- When a thermal cycler's lid is clamped, a hook on each side pulls up against a fixed roller. This part holds one roller to the frame.
- Datum: the outer face of the frame's wall, 1.5 mm galvanised steel; distances run outward.
- Roller: 695 ball bearing, 5 mm bore, 13 mm outside, 4 mm wide, starting 2.8 mm out. Its inner ring is 7.6 mm across; nothing may touch the outer ring or shields.
- Hook: 3 mm steel plate, moving between 3 and 6 mm out.
- Load: the lid presses with 275 N, so each roller takes 275 / 2 = 138 N upward.
- The case's wall is 18 mm out. Behind the frame's wall, a plastic drip pan stands 2.7 mm inward of the datum.
- Indoors, without grease; ethanol may drip on it.
- Two per instrument, 6,000 a year.

This is a short cantilever made of round steps, so it is turned from bar. Stainless 304 needs no plating that would change the bearing's fit, and it is soft enough to rivet.

A 5 mm spigot passes through the wall and is upset into a 7 mm head, which can't shake loose as a nut could. The head is 0.8 mm high and so ends 2.3 mm inward, 0.4 mm short of the drip pan. The 10 mm shoulder outside spreads the tilting moment over the thin sheet. It ends 2.1 mm out, clear of the hook at 3 mm. From there a 7 mm step reaches the bearing and touches only its inner ring.

The load acts 4.5 mm from the wall. If the spigot took all the bending, it would see 138 x 4.5 / 12.3 mm³ = 50 MPa, a quarter of the yield strength.

The journal is 5 mm, to suit the bearing. A groove 4 mm in diameter beyond it takes a retaining clip; it lies outboard of the load, so it isn't bent. The end has a 0.4 mm chamfer to start the bearing.

CAD program (OpenSCAD, mm):

```openscad
// Catch stud, drawn as riveted in the wall. It is turned with a plain
// 5 mm spigot, about 3.1 mm long, which is upset into the head.

$fn = 96;

SHEET = 1.5;
CRADLE_X = 84.5;
CAM_X = 87.5;
ROLLER_BORE = 5;
ROLLER_W = 4;
ROLLER_X = CAM_X - 0.2;
BAR_NECK = 7;
BAR_X = 94;
GROOVE = 0.75;
STUD_D = 10;
RIVET_D = 5;
RIVET_HEAD = 7;
RIVET_H = 0.8;

// Revolves (radius, z) points about Z.
module turned(points) {
    rotate_extrude() polygon(points);
}

// (radius, x) from a shoulder, over a clip's groove, to the end.
function journal(d, start, clip, x) =
    let (r = d / 2)
    [
        [r, start], [r, x], [clip / 2, x], [clip / 2, x + GROOVE],
        [r, x + GROOVE], [r, BAR_X - 0.4], [r - 0.4, BAR_X]
    ];

ROLLER_CLIP = [4, ROLLER_X + ROLLER_W];
ROLLER_END = concat(
    [[BAR_NECK / 2, ROLLER_X]],
    journal(ROLLER_BORE, ROLLER_X, ROLLER_CLIP[0], ROLLER_CLIP[1])
);
CATCH_END = concat(
    [[STUD_D / 2, ROLLER_X - 0.7], [BAR_NECK / 2, ROLLER_X - 0.7]],
    ROLLER_END
);

module spindle(profile) {
    turned(concat(
        [[0, profile[0][1]]],
        profile,
        [[0, profile[len(profile) - 1][1]]]
    ));
}

seat = CRADLE_X;
t = SHEET;
end = CATCH_END;

rivet = [
    [RIVET_HEAD / 2, -t - RIVET_H], [RIVET_HEAD / 2, -t],
    [RIVET_D / 2, -t], [RIVET_D / 2, 0], [STUD_D / 2, 0]
];

spindle(concat(rivet, [for (p = end) [p[0], p[1] - seat]]));
```
